On the hollow stainless shaft of a direct-drive gimbal, something must press a 6805 bearing's inner ring home and keep it there through knocks of 500 N along the shaft. Counting backward from the bearing's face, the ring is 28.8 mm across, a fixed plate with a 37 mm bore surrounds the first millimetre, the shaft's M24 x 1.5 thread begins at 1.65, and a housing with a 38 mm bore is fitted round the part afterwards; at 8 mm either a brake hub or a 36 mm ring magnet, read by an angle sensor, rests on the part. It is sealed in, and 2,000 are needed a year.

The magnet decides the material. A steel nut would draw its field away from the sensor, while brass leaves it alone. Brass also turns fast and doesn't gall on a stainless thread.

The nut is 8 mm long and 36 across, which gives the magnet a full seat and leaves 1 mm all round in the 38 mm bore. About four threads engage, far more than 500 N asks. But the nut is tightened only to the bearings' light preload, which won't stop it from working loose under knocks, so thread locker must go on the thread as it is fitted.

Its front millimetre is turned down to 28.4 mm. This nose reaches into the fixed plate's bore and touches the bearing's inner ring only, so nothing rubs as the shaft turns.

Flats would cut into the magnet's seat, so the nut is round. Two opposite holes, 3 mm across and 3 deep, take a pin spanner before the housing goes on.

CAD program (build123d, mm):

```python
"""Gimbal nut. z = 0 is the face on which the magnet or brake hub rests; the nose meets the bearing's face at z = 8."""

from collections import namedtuple
from math import acos, hypot, radians, sin, tan
from build123d import *

NUT_THREAD = 24
NUT_L = 8
PITCHES = {3: 0.5, 4: 0.7, 5: 0.8, 6: 1, 8: 1.25, 10: 1.5, 12: 1.75, 16: 1.5}
CUT = Mode.SUBTRACT
Bore = namedtuple("Bore", "at along d depth tapped blind cope reamed", defaults=(False, False, False, False))


def outline(points):
    """A flat face through corners (x, y), or (x, y, radius) where the corner is round."""
    ends, edges = [], []
    for k, point in enumerate(points):
        p, a, b = (Vector(*q[:2]) for q in (point, points[k - 1], points[(k + 1) % len(points)]))
        u, v = (a - p).normalized(), (b - p).normalized()
        r, half = point[2] if len(point) > 2 else 0, acos(max(-1, min(1, u.dot(v)))) / 2
        ends.append((p + u * (r / tan(half)), p + (u + v).normalized() * (r / sin(half) - r), p + v * (r / tan(half))) if r else (p, None, p))
    for k, (start, middle, end) in enumerate(ends):
        if (start - ends[k - 1][2]).length > 1e-6:
            edges.append(Edge.make_line(ends[k - 1][2], start))
        if middle is not None:
            edges.append(Edge.make_three_point_arc(start, middle, end))
    face = Face(Wire(edges))
    return face if face.normal_at().Z > 0 else -face


def chamfered(profile):
    """A turned profile's points; (r, z, c) is a corner with a chamfer of c."""
    out = []
    for k, p in enumerate(profile):
        for q in (profile[k - 1], profile[(k + 1) % len(profile)]) if len(p) > 2 else (p,):
            share = p[2] / hypot(q[0] - p[0], q[1] - p[1]) if len(p) > 2 else 0
            out.append((p[0] + (q[0] - p[0]) * share, p[1] + (q[1] - p[1]) * share))
    return out


def spin(profile, mode=Mode.ADD):
    """Revolves a profile of (r, z) about z; a third number is a chamfer."""
    return revolve(Plane.XZ * outline(chamfered(profile)), Axis.Z, mode=mode)


def core_depth(hole):
    return hole.depth + 3 * PITCHES[hole.d]


def drill(holes):
    """Cuts drilled and tapped holes; a blind thread has its core hole and the drill's point under it."""
    tools = []
    for h in holes:
        profile = [(0, 0), (h.d / 2, 0), (h.d / 2, h.depth), (0, h.depth)]
        if h.blind:
            core, deep = ((h.d - PITCHES[h.d]) / 2, core_depth(h)) if h.tapped else (h.d / 2, h.depth)
            profile[3:] = [(core, h.depth), (core, deep)] * h.tapped + [(0, deep + core / tan(radians(59)))]
        tools.append(Plane(h.at, z_dir=h.along) * Solid.revolve(Plane.XZ * outline(profile), 360, Axis.Z))
    add(tools, mode=CUT)


NUT_PROFILE = [(NUT_THREAD / 2, 0), (18, 0, 0.5), (18, NUT_L - 1), (14.2, NUT_L - 1), (14.2, NUT_L), (NUT_THREAD / 2, NUT_L)]
NUT_HOLES = [Bore((s * 18, 0, 3.5), (-s, 0, 0), 3, 3, blind=True) for s in (-1, 1)]  # for a pin spanner

with BuildPart() as nut:
    spin(NUT_PROFILE)
    drill(NUT_HOLES)

result = nut.part
```
